In a robot's wrist, this gear takes the twist from a reducer to an idler. It is the main half of a split gear pair without play, and also the journal of a wrist bearing. Datum: the reducer's output face, measured away from it.

- Reducer: pilot bore 16 mm, 3 mm deep; six M4 threads on a 24 mm circle.
- Idler: 30 teeth, module 1.5, 45 mm away; ratio 1:1.
- Thin sprung half: bore 15 mm, from 6.5 to 10.5 mm. It turns slightly on this part.
- A 5 mm pin at 16 mm radius takes the spring's 1,190 N.
- Spring keeper: bore 12.1 mm, on the journal from 14.7 to 16.5 mm, between the hub's step and the bearing.
- Ball bearing 12 × 28 × 7 mm, from 16.5 to 23.5 mm, carrying 2,250 N. It goes on last and mustn't be pressed.
- Torque: 17.5 N m from the load, plus 18.1 N m from the spring.
- Greased. 400 a year.

Load and spring add up on these teeth: 35.6 N m / 22.5 mm = 1,580 N. Over 6.4 mm of width that is 1,580 / (6.4 × 1.5 × 0.36) = 460 MPa at the root, so the gear is 16MnCr5, hobbed and case-hardened. Pilot, hub, journal and pin hole are ground after hardening.

Everything is one piece, so the steps run true. The pilot is 15.96 mm, the hub for the thin half 14.98 mm and the journal 11.98 mm. The journal lets the bearing slide on and be bonded. With 2,250 N at 13.6 mm, the hub's root sees 93 MPa.

Six counterbores sink the screw heads below the tooth face, where the thin half turns; 2.2 mm of metal stays under them. The pin hole lies midway between two screws, 1.7 mm from their counterbores.

Chamfered tooth ends help the gear into mesh while the spring pushes the thin half aside.

CAD program (build123d, mm):

```python
"""Drive spur gear. The reducer's output face lies at z = 6.4, and Z points toward the reducer."""

import math
from dataclasses import dataclass, replace
from build123d import *

X, Y, Z = Vector(1, 0, 0), Vector(0, 1, 0), Vector(0, 0, 1)
HERE, FLIP, CUT = Location(), Rot(180, 0, 0), Mode.SUBTRACT
METRIC = {3: (0.5, 2.5, 3.4, 5.5, 2.5, 6), 4: (0.7, 3.3, 4.5, 7, 3, 8), 5: (0.8, 4.2, 5.5, 8.5, 4, 9.5), 6: (1, 5, 6.6, 10, 5, 11),
          8: (1.25, 6.8, 9, 13, 6, 15), 10: (1.5, 8.5, 11, 16, 8, 18), 12: (1.75, 10.2, 13.5, 18, 10, 20), 16: (2, 14, 18, 24, 14, 34)}


def frame(origin, z, x):
    return Location(Plane(origin, x_dir=x, z_dir=z))


def polar(radius, angle, centre=(0, 0)):
    return centre[0] + radius * math.cos(math.radians(angle)), centre[1] + radius * math.sin(math.radians(angle))


def ring(diameter, count, start=0):
    return tuple(polar(diameter / 2, start + 360 * k / count) for k in range(count))


@dataclass(frozen=True)
class Bolts:
    """A group of screws. at: the face of the tapped piece, Z toward the heads; grip: from there to the heads; through: the wall, if tapped right through."""
    size: int
    length: float
    grip: float
    points: tuple
    at: Location = None
    through: float = 0
    kind: str = "ISO4762"

    @property
    def pitch(self):
        return METRIC[self.size][0]

    @property
    def thread(self):
        return math.ceil(self.through + 2.5 * self.pitch if self.through else self.length - self.grip + 2 * self.pitch)

    @property
    def drilled(self):
        return self.thread + math.ceil(2 * self.pitch)

    def on(self, at):
        return replace(self, at=at)


SPUR_MODULE = 1.5
SPUR_TEETH = 30
SPUR_WIDTH = 6.4
SPUR_BACKLASH = 0.08
SPUR_TOP = 52.5
SPUR_R = SPUR_MODULE * (SPUR_TEETH + 2) / 2
SPUR_JOURNAL = 11.98
DRIVE_SPUR = [(r, SPUR_WIDTH + z) for r, z in ((0, -23.5), (5.5, -23.5), (SPUR_JOURNAL / 2, -23), (SPUR_JOURNAL / 2, -14.7), (7.49, -14.7), (7.49, -SPUR_WIDTH), (SPUR_R, -SPUR_WIDTH), (SPUR_R, 0), (7.98, 0), (7.98, 2), (7.5, 2.5), (0, 2.5))]
SCISSOR_R = 16
SCISSOR_ANGLES = (30, -6)
SCISSOR_PIN = 5
TOOTH_LEAD = 0.3
TOOTH_LEAD_ANGLE = 30
SCISSOR_PINS = [polar(SCISSOR_R, a) for a in SCISSOR_ANGLES]  # in the drive gear and in the thin half
LEFT = frame((0, 0, 0), Y, X)
SPUR_BOLTS = Bolts(4, 8, 2.2, ring(24, 6), LEFT * Pos(0, 0, SPUR_TOP) * FLIP)


def corners(points):
    """For each corner of an outline: where its arc starts, its middle and where it ends (one point, if it is sharp)."""
    out = []
    for before, here, after in zip(points[-1:] + points[:-1], points, points[1:] + points[:1]):
        p, radius = Vector(*here[:2]), here[2] if len(here) > 2 else 0
        a, b = (Vector(*before[:2]) - p).normalized(), (Vector(*after[:2]) - p).normalized()
        half = math.acos(max(-1, min(1, a.dot(b)))) / 2
        out.append((p + a * (radius / math.tan(half)), p + (a + b).normalized() * (radius / math.sin(half) - radius), p + b * (radius / math.tan(half))) if radius else (p,))
    return out


def sketch(points, at=HERE):
    turns, edges = corners(list(points)), []
    for here, after in zip(turns, turns[1:] + turns[:1]):
        if len(here) == 3:
            edges.append(Edge.make_three_point_arc(*here))
        if (after[0] - here[-1]).length > 1e-5:
            edges.append(Edge.make_line(here[-1], after[0]))
    face = Face(Wire(edges))
    return (face if face.normal_at().Z > 0 else -face).moved(at)


def spot(at, *point):
    return (at * Pos(*point)).position if point else at.position


def way(at, direction=Z):
    return spot(at, *direction) - at.position


def turned(profile, at=HERE, mode=Mode.ADD):
    revolve(sketch(profile, at * Rot(90, 0, 0)), Axis(at.position, way(at)), mode=mode)


def holes(diameter, points, z0, z1, at=HERE):
    add([Solid.make_cylinder(diameter / 2, z1 - z0).moved(at * Pos(x, y, z0)) for x, y in points], mode=CUT)


def cleared(bolts, sunk=0):
    """Clearance holes in the clamped piece, and counterbores that reach so far over the heads' seats."""
    holes(METRIC[bolts.size][2], bolts.points, 0, bolts.grip, bolts.at)
    if sunk:
        holes(METRIC[bolts.size][5], bolts.points, bolts.grip, bolts.grip + sunk, bolts.at)


def tooth_gap(module, teeth, backlash):
    """The gap between two involute teeth of 20 degrees, about +X."""
    pitch, angle = module * teeth / 2, math.radians(20)
    base, root, tip = pitch * math.cos(angle), pitch - 1.25 * module, pitch + 1.2 * module

    def flank(r, side):
        pressure = math.acos(min(base / r, 1))
        half = (math.pi * module / 2 + backlash) / (2 * pitch) + math.tan(pressure) - pressure - math.tan(angle) + angle
        return Vector(r * math.cos(half), side * r * math.sin(half))

    start = max(base, root + 0.1)
    edges = [Edge.make_line(flank(r, -1), flank(r, 1)) for r in (root, tip)]
    for side in (-1, 1):
        edges += [Edge.make_line(flank(root, side), flank(start, side)), Edge.make_spline([flank(start + (tip - start) * k / 5, side) for k in range(6)])]
    return Face(Wire(edges))


def spur_teeth(width):
    gap = Solid.extrude(tooth_gap(SPUR_MODULE, SPUR_TEETH, SPUR_BACKLASH), Z * width)
    with PolarLocations(0, SPUR_TEETH):
        add(gap, mode=CUT)


ends = [tooth_gap(SPUR_MODULE, SPUR_TEETH, SPUR_BACKLASH + 2 * (TOOTH_LEAD - z * math.tan(math.radians(TOOTH_LEAD_ANGLE)))).outer_wire().moved(Pos(0.01, 0, z)) for z in (0, 1)]
with BuildPart() as gear:
    turned(DRIVE_SPUR)
    spur_teeth(SPUR_WIDTH)
    with PolarLocations(0, SPUR_TEETH):
        add(Solid.make_loft(ends, ruled=True), mode=CUT)
    cleared(SPUR_BOLTS.on(Pos(0, 0, SPUR_WIDTH) * FLIP), SPUR_WIDTH - SPUR_BOLTS.grip)
    holes(SCISSOR_PIN, SCISSOR_PINS[:1], 0, SPUR_WIDTH)

result = gear.part
```
